- Carries one reflective sensor that reads white marks to the left of a robot's path.
- Datum: a post's axis, 47 mm left of the robot's centreline.
- The sensor must sit 60 to 70 mm from the centreline, so 13 to 23 mm outboard of the datum. Body 4.5 × 8.7 mm, legs on 2.54 × 5.08 mm.
- The front tyre's foremost point is 12.75 mm ahead of the datum, and the tyre starts 16.8 mm outboard.
- The board is bonded onto a base plate that reaches from 22.4 mm ahead of the datum back past the post. A 7 mm washer sits on the base round the post.
- Three wires and one chip resistor, hand soldered. One a year.

The sensor has to reach out in front of the tyre, so the board is an L: a narrow arm outboard and a broader foot on the base.

The arm is 8.1 mm deep, three rows of a 2.54 mm grid. Its rear edge lies 14.3 mm ahead of the datum, which leaves more than 1.5 mm to the tyre. The sensor sits 16.9 mm outboard, 63.9 mm from the robot's centreline.

The foot runs back to 5 mm ahead of the post, 1.5 mm short of the washer. At 17.4 × 10.6 mm it gives the glue about twice the area that the arm's depth alone would, and the arm can twist it less.

I use 1.6 mm FR4, bought drilled and routed. The 1 mm grid holes take sensor, wires and locating pins wherever they fall. Two holes are left out under the chip resistor.

The model, in CadQuery:

```python
"""Left marker board."""

import cadquery as cq

GRID, GRID_HOLE, GRID_MARGIN, PERF_T, PERF_CORNER = 2.54, 1.0, 1.5, 1.6, 0.8
FAN_Y = 47.0
POST_X = 14.0
MARKER_X, MARKER_ROWS, MARKER_FIRST_Y, MARKER_COLUMNS = -34.9, 3, 41.0, 11
MARKER_TOP_REAR = -19.0
MARKER_BASE_COLUMNS = 4


def marker_hole(row_number, column):
    """Marker boards have their origin at the post's screw."""
    return round(MARKER_X + POST_X + row_number * GRID, 2), round(FAN_Y - MARKER_FIRST_Y - column * GRID, 2)


def marker_box(rows, columns):
    """Front, rear, inner and outer edge round a field of holes."""
    (x0, y0), (x1, y1) = marker_hole(0, 0), marker_hole(rows - 1, columns - 1)
    return x0 - GRID_MARGIN, x1 + GRID_MARGIN, y0 + GRID_MARGIN, y1 - GRID_MARGIN


front, rear, inner, tip = marker_box(MARKER_ROWS, MARKER_COLUMNS)
outer = marker_box(MARKER_ROWS, MARKER_BASE_COLUMNS)[3]
top_rear = MARKER_TOP_REAR + POST_X
outline = [(front, inner), (front, tip), (rear, tip), (rear, outer), (top_rear, outer), (top_rear, inner)]


def marker_holes():
    """The grid inside the outline, less the places of the resistor."""
    last = MARKER_COLUMNS - 1
    taken = [(2, last - 1), (2, last)]
    grid = [(r, c) for r in range(7) for c in range(MARKER_COLUMNS) if r < MARKER_ROWS or c < MARKER_BASE_COLUMNS]
    places = [marker_hole(r, c) for r, c in grid if (r, c) not in taken]
    return [(x, y) for x, y in places if x < top_rear - GRID_MARGIN]


result = (
    cq.Workplane("XY")
    .polyline(outline)
    .close()
    .extrude(PERF_T)
    .edges("|Z")
    .fillet(PERF_CORNER)
    .faces(">Z")
    .workplane(origin=(0, 0, 0))
    .pushPoints(marker_holes())
    .hole(GRID_HOLE)
)
```
